Inside a narrow camera mast, pairs of cameras look out to the left and right at four heights. Each pair needs a carrier on the mast's two upright spines; that makes 800 carriers a year.

Datum: midway between the spines, on the plane of their back faces, at the cameras' height. x across, y forward, z up, in mm.

- Spines: aluminium profiles 20 wide and 40 deep, centred at x = ±36, with slots in their back faces for M5 slot nuts.
- A pin stands out of each slot, its top at z = -20, to set the height.
- Cameras: 38 mm square boards of up to 36 g, backs at x = ±60, facing outward, middles at y = 14. Each has two 3.2 holes, 15 above and below its middle.
- Cables run 12 behind the datum plane.
- The mast travels at 75 mm/s and the robot crosses sills, so the aim must hold.

The two cameras stand back to back, 120 mm apart, with the spines between them. A channel of 2 mm aluminium reaches round both: a web across the back faces and two wings forward, one behind each camera. With two bends and every hole cut by laser, it needs no other machining; tumbling takes off the edges.

It is 40 mm high, so it backs the full height of a 38 mm board, and its lower edge rests on the pins at z = -20. The height is thus set without measuring. Two M5 screws in 5.5 mm holes clamp the web to the spines.

The wings clear the spines by 12 mm and reach 30 mm forward, past the camera's screws at y = 14. Holes of 2.3 mm take 2.9 mm tapping screws straight into the sheet, which is enough for 36 g and saves tapping four threads on each of 800 pieces.

The model, in CadQuery:

```python
"""Camera mount. Carries two cameras back to back.

Here y points backward, and the spines' back faces lie on y = 82.
"""

import cadquery as cq

SEAM_Y = -28
CAMERA_Y = 68
CAMERA_PITCH = 30
MOUNT_X, MOUNT_H, WING_Y, PILOT = 60, 40, 52, 2.3
RIB_T = 2
CELL = 20
PANEL_Y = SEAM_Y - CELL / 2
COLUMN_Y = PANEL_Y + CELL
RAIL_Y = COLUMN_Y + CELL
CARRIAGE_H = 28
SLIDER_Y, SLIDER_T = RAIL_Y + CARRIAGE_H, 12
SPINE_X = 36
SPINE_Y = SLIDER_Y + SLIDER_T + CELL
SPINE_BACK = SPINE_Y + CELL
CLEAR = {3: 3.4, 4: 4.5, 5: 5.5, 6: 6.6}
SIDES = (-1, 1)

CAMERA_HOLES = [(0, s * CAMERA_PITCH / 2) for s in SIDES]


def block(x, back, r):
    """A block from the wings' tips to back, x to each side, with its back corners rounded."""
    return (
        cq.Workplane("XY", origin=(0, WING_Y, 0))
        .box(2 * x, back - WING_Y, MOUNT_H, centered=(True, False, True))
        .edges("|Z and >Y")
        .fillet(r)
    )


# bent sheet; the inside radius is one thickness
mount = block(MOUNT_X, SPINE_BACK + RIB_T, 2 * RIB_T).cut(block(MOUNT_X - RIB_T, SPINE_BACK, RIB_T))

spine_holes = (
    cq.Workplane("XZ", origin=(0, SPINE_BACK, 0))
    .pushPoints([(s * SPINE_X, 0) for s in SIDES])
    .circle(CLEAR[5] / 2)
    .extrude(-RIB_T)
)
camera_holes = (
    cq.Workplane("YZ", origin=(0, CAMERA_Y, 0))
    .pushPoints(CAMERA_HOLES)
    .circle(PILOT / 2)
    .extrude(MOUNT_X, both=True)
)

result = mount.cut(spine_holes).cut(camera_holes)
```
